The frame carries the filter mesh of a pool robot, and the owner lifts it out to empty the dirt below. Datum: the middle of the dirt tub's rim, z up.

- Tub: outside 342 × 202 mm at the rim, corners 12 mm, walls 3 mm. The frame lies on the rim and must find its place there.
- Axles: their ends stand inside the tub's long walls at x ±125, z −7, and reach in to y ±94. Their clips are 11 mm across.
- Mesh: woven nylon, 326 × 186 × 0.3 mm, at z 0.
- Hold-downs: the upper body presses on the frame's edge at z 2, along the middle 156 mm of both long sides and at the ends. Latch hooks slide down past the middle 132 mm of each long side.
- Above: pump parts hang down to z 14 within x ±104, and to z 7 beyond that.

The pump sucks from above. With the mesh clogged the difference is 3,500 Pa. Chlorinated water, daily handling, 50,000 a year.

Clogged, the opening of 314 × 174 mm is pushed up with 3,500 × 0.314 × 0.174 = 191 N. Ribs carry that, not the mesh.

Seven ribs cross the short way at 32 mm pitch, 12 mm deep, which at rest stays 2 mm under the pump parts. Each takes 0.112 N/mm over 174 mm: 424 N·mm on about 48 mm³, or 9 MPa. Toward the ends there is less height, so the ribs there are 5 mm. Three long ribs, also 5 mm high, tie them to the last deep rib and the end border. So each last deep rib bears half an end field too, 46.5 mm of width in all: 0.163 N/mm, 616 N·mm and 13 MPa. Even plain PP yields only near 30 MPa.

So plain PP would be strong enough, but not stiff enough. With its ends free to turn, a last deep rib of plain PP (1,300 MPa, 291 mm⁴) bows up about 5 mm under that load and takes the low ribs with it, and only 2 mm is free above either. The clogged frame would press on the pump parts. So the frame is moulded in PP with 30% glass: at 5,000 MPa the bow is 1.3 mm, and 0.7 mm stays free. That grade is less tough than plain PP, but bears 13 MPa easily.

PP is indifferent to chlorine, and with glass it is still tough enough for daily handling. It is moulded onto the mesh, which lies in the parting face and is held along 6 mm of its edge, so no dirt slips round it.

The border is 2 mm thick. Lips below it, 6 mm deep at the sides and 4 mm at the ends, find the tub's inside. The side lips end at x ±110, clear of the axle clips. A 1.2 mm bevel leads the latch hooks past.

The model, in CadQuery:

```python
"""Filter frame, moulded in PP with 30% glass: plain PP would bow up into the pump parts."""

from math import radians, tan
import cadquery as cq

SIDES = (1, -1)
AXLE_X = 125
TUB_WALL = 3
TUB_X = 171
TUB_Y = 101
TUB_EDGE_R = 12
TRAY_T, TRAY_BORDER, MESH_T, MESH_LAP, TRAY_LEAD = 2, 12, 0.3, 6, 1.2
TRAY_RIB_PITCH, TRAY_RIBS, TRAY_RIB_H, TRAY_LOW_RIB_H, TRAY_RIBS_Y = 32, 7, 12, 5, (-44, 0, 44)
CLIP_W = 132


def lean(height, angle):
    return height * tan(radians(angle))


def plate(length, width, r, thickness):
    """A flat plate on z = 0 with rounded corners."""
    return (
        cq.Workplane("XY")
        .box(length, width, thickness, centered=(True, True, False))
        .edges("|Z")
        .fillet(r)
    )


def tapered(length, width, z1, draft, points):
    """Blocks at the points, length x width at z = 0, that narrow toward z1 by the draft."""
    less = lean(abs(z1), draft)
    block = (
        cq.Workplane("XY")
        .rect(length, width)
        .workplane(offset=z1)
        .rect(length - 2 * less, width - 2 * less)
        .loft(ruled=True)
        .val()
    )
    return cq.Workplane("XY").pushPoints(points).eachpoint(lambda loc: block.moved(loc))


MESH = (2 * (TUB_X - TRAY_BORDER + MESH_LAP - 2), 2 * (TUB_Y - TRAY_BORDER + MESH_LAP - 2), 8)

open_x, open_y = TUB_X - TRAY_BORDER - 2, TUB_Y - TRAY_BORDER - 2
frame = plate(2 * TUB_X, 2 * TUB_Y, TUB_EDGE_R, TRAY_T).cut(plate(2 * open_x, 2 * open_y, 6, TRAY_T))

# Lead-in for the hooks of the side clips
for s in SIDES:
    frame = frame.cut(
        cq.Workplane("YZ")
        .polyline([(s * (TUB_Y - TRAY_LEAD), TRAY_T), (s * TUB_Y, TRAY_T), (s * TUB_Y, TRAY_T - TRAY_LEAD)])
        .close()
        .extrude(CLIP_W / 2, both=True)
    )

# Deep ribs bear the pump's suction on a clogged mesh; the low ones pass under the nozzles
deep_ribs = [((i - (TRAY_RIBS - 1) / 2) * TRAY_RIB_PITCH, 0) for i in range(TRAY_RIBS)]
end_ribs = [(s * (TRAY_RIBS + 1) * TRAY_RIB_PITCH / 2, 0) for s in SIDES]
frame = (
    frame.union(tapered(2.4, 2 * open_y + 12, TRAY_RIB_H, 1, deep_ribs))
    .union(tapered(2.4, 2 * open_y + 6, TRAY_LOW_RIB_H, 2, end_ribs))
    .union(tapered(2 * open_x + 2, 2.4, TRAY_LOW_RIB_H, 2, [(0, y) for y in TRAY_RIBS_Y]))
)

# Lips that locate it in the tub
frame = frame.union(
    tapered(2 * AXLE_X - 30, 2, -6, 3, [(0, s * (TUB_Y - TUB_WALL - 1.4)) for s in SIDES])
).union(
    tapered(2, 2 * open_y - 20, -4, 4, [(s * (TUB_X - TUB_WALL - 1.5), 0) for s in SIDES])
)

frame = frame.cut(plate(*MESH, MESH_T))

result = frame
```
